- Closes the water tank inside a cleaning robot's container, and houses the container's latch.
- Datum: centre of the round rear wall, at the height of the ledge that the lid lies on; y runs to the rear, z up.
- Container (ABS): recess with front wall at y = 80.4, sides at x = ±111.9 as far back as y = 114, where they flare out, rear radius 169.5; ledge 0.9 mm wide. The dust chamber stays open: it is bounded by x = ±88 and a radius of 162 about y = -45, with a wall 1.5 mm thick round it.
- A hose in the tank reaches to z = -1.
- Latch: body 25 mm wide, y = 149 to 159.5, underside at z = 5.5, pressed down by 3 mm. A finger ledge 20 mm wide leaves it rearward. A spring, 4.6 mm inside, pushes it up with up to 4 N at y = 154.25.
- Latch cap: lies at z = 24.8, with wings to x = ±20.5 along the rear wall, which reach inward to a radius of 168.2. Two toes of the container's lid go under the wings, with their undersides at z = 23. Filters lift out past the wings, yet must seal below them.
- Tank pressure 2 kPa; latch force 10 N.
- Watertight for life; 60,000 a year.

The lid is welded to the ledge and to the dust chamber's wall, so it is moulded in ABS like the container. If it lay flat on both, ultrasonic welding would not reliably close the joint watertight. So its underside has a ridge for the weld to melt, 0.3 mm high, 0.6 mm wide at the root and 0.1 mm at the tip, in a closed line along the middle of the 0.8 mm that rests on the ledge and of the 1.5 mm on the wall; the hose stays clear of both.

The plate is 1.5 mm thick. Its widest span, from dust chamber to rear wall, is about 52 mm. At 2 kPa the bending stress is 0.002 x 52² / 8 / 0.375 = 1.8 MPa. Inside the ridge the underside stays flat, because the hose passes 1 mm below it.

On top stands the latch's well, up to z = 24.8, where the cap closes it. Its walls are about 1.9 mm thick at the foot, where they leave 0.1 mm beside the latch. Two guides behind the latch take the pull when the container is drawn out, and leave 20.5 mm between them for the finger ledge. A peg 3.8 mm across and 4 mm high centres the spring.

Fins beside the well fill the strip of rear wall under the cap's wings. The filters seal on them and can still lift straight out. The fins end at z = 22.7, 0.3 mm below the toes of the container's lid.

CAD program (build123d, mm):

```python
"""Tank lid. Welded onto the ledge and the dividing wall; it carries the latch's well. Here z = 0 lies 48 below the ledge"""

from functools import cache
from build123d import *

RIB_DRAFT = 0.5
BAY_Y = 76
FLARE = (140, 136.5)
FLARE_SLOPE = 0.94
BIN_R = 171.3
BIN_Y = 78.6
BIN_X = 113.7
BIN_RIM = 72.8
CREASE_Y = -45
CREASE_R = 162
DUST_X = 88
TANK_TOP = 48
TANK_LID_T = 1.5
OUTLET = (24, 65, 71)
LATCH_X = 12.5
LATCH_Y = (149, 159.5)
LATCH_PLAY = 0.15
LEDGE_X = 10


def rect(x0, x1, y0, y1, r=0):
    with BuildSketch() as s:
        with Locations(((x0 + x1) / 2, (y0 + y1) / 2)):
            RectangleRounded(abs(x1 - x0), abs(y1 - y0), r) if r else Rectangle(abs(x1 - x0), abs(y1 - y0))
    return s.sketch


def discs(d, *points):
    with BuildSketch() as s:
        with Locations(*(points or [(0, 0)])):
            Circle(d / 2)
    return s.sketch


def poly(*points):
    with BuildSketch() as s:
        Polygon(*points, align=None)
    return s.sketch


def symmetric(*points):
    """A polygon from its left half."""
    return poly(*points, *[(-x, y) for x, y in reversed(points)])


def twin(outline):
    """The outline on both sides of the robot."""
    with BuildSketch() as s:
        add(outline)
        mirror(about=Plane.YZ)
    return s.sketch


def grown(outline, by):
    with BuildSketch() as s:
        add(outline)
        offset(amount=by, kind=Kind.INTERSECTION)
    return s.sketch


def tapered(outline, z0, z1, angle=RIB_DRAFT):
    """Solids on the outline at height z0, whose sides lean in by the draft on their way to z1."""
    prisms = [Solid.extrude(Pos(0, 0, z0) * face, (0, 0, z1 - z0)) for face in outline.faces()]
    neutral = Plane((0, 0, z0), z_dir=(0, 0, z1 - z0))
    return [p.draft(p.faces().filter_by(Plane.XY, reverse=True), neutral, angle) for p in prisms]


def drafted(outline, z0, z1, mode=Mode.ADD, angle=RIB_DRAFT):
    add(tapered(outline, z0, z1, angle), mode=mode)


def straight(outline, z0, z1, mode=Mode.ADD):
    extrude(Pos(0, 0, z0) * outline, amount=z1 - z0, dir=(0, 0, 1), mode=mode)


def bay(x, y=BAY_Y, shift=0):
    """An outline with straight sides that flare out toward the rear."""
    return symmetric((x, y), (x, FLARE[1] + shift - FLARE_SLOPE * (FLARE[0] - x)), (FLARE[0], FLARE[1] + shift), (FLARE[0], 200))


@cache
def bin_outline(inset=0):
    outline = bay(BIN_X, BIN_Y, 1.8) & discs(2 * BIN_R)
    return grown(outline, -inset) if inset else outline


def dust_outline(by=0):
    return discs(2 * (CREASE_R + by), (0, CREASE_Y)) & rect(-DUST_X - by, DUST_X + by, 60, 200)


def latch_well(by=0):
    return rect(-LATCH_X - by, LATCH_X + by, LATCH_Y[0] - by, 200)


def cap_wings(by=0):
    return rect(-LATCH_X - 8 - by, LATCH_X + 8 + by, LATCH_Y[0], 180) - bin_outline(3.1 + by)


LATCH_SPRING_AT = (0, sum(LATCH_Y) / 2)

top, outline, y = TANK_TOP + TANK_LID_T, bin_outline(1.9), LATCH_Y[1] + LATCH_PLAY - 0.05
guides = twin(rect(LEDGE_X + 0.25, LATCH_X + 1, y, y + 1.8))
ridge = (bin_outline(2) - dust_outline(0.55)) - (bin_outline(2.6) - dust_outline(1.15))  # a closed line along the middle of ledge and wall
with BuildPart() as p:
    straight(outline - dust_outline(0.1), TANK_TOP, top)
    drafted(ridge, TANK_TOP, TANK_TOP - 0.3, angle=40)  # melts in ultrasonic welding and makes the joint watertight
    drafted((latch_well(2) - latch_well(LATCH_PLAY - 0.05) + guides) & outline, top, BIN_RIM)
    drafted((cap_wings(0.3) & outline) - latch_well(1), top, OUTLET[2] - 0.3)  # the filters seal on these fins, and lift out past the cap's wings
    drafted(discs(3.8, LATCH_SPRING_AT), top, top + 4)

result = p.part
```
